- Stops a battery from rattling up and down in a backpack worn while walking.
- Datum: middle of the battery's top face.
- Battery: 1.15 kg, top face 42 × 120 mm. A folded pull loop lies across one end, 47 to 58 mm from the middle, and must stay free.
- Lid: flat inner face, 8.7 mm above the battery when closed. The pad stays with the lid when it is lifted off.
- Side guides already hold the battery sideways.
- Load: assume three times the battery's weight in a stumble.
- Dry, warm from the cells. 30 a year.

The pad must press on the battery whenever the lid is shut, so it has to be thicker than the 8.7 mm gap. I take 12 mm foam. Closing the lid squeezes it by 3.3 mm, a little over a quarter, which also covers differences between batteries.

It measures 30 × 90 mm. That ends 45 mm from the middle, 2 mm short of the pull loop, and leaves a margin of 6 mm along the battery's long sides. In a stumble, 1.15 kg × 9.81 × 3 = 34 N spreads over 2,700 mm², or about 13 kPa; the foam's grade is chosen for that.

The block is cut from sheet with rounded corners and glued to the lid, so it comes away when the battery is changed.

The part in CadQuery (millimetres):

```python
"""Battery pad."""

import cadquery as cq

CORNER = 3.5
BATTERY_PAD = (30, 90, 12)

result = (
    cq.Workplane("XY")
    .box(*BATTERY_PAD, centered=(True, True, False))
    .edges("|Z")
    .fillet(CORNER)
)
```
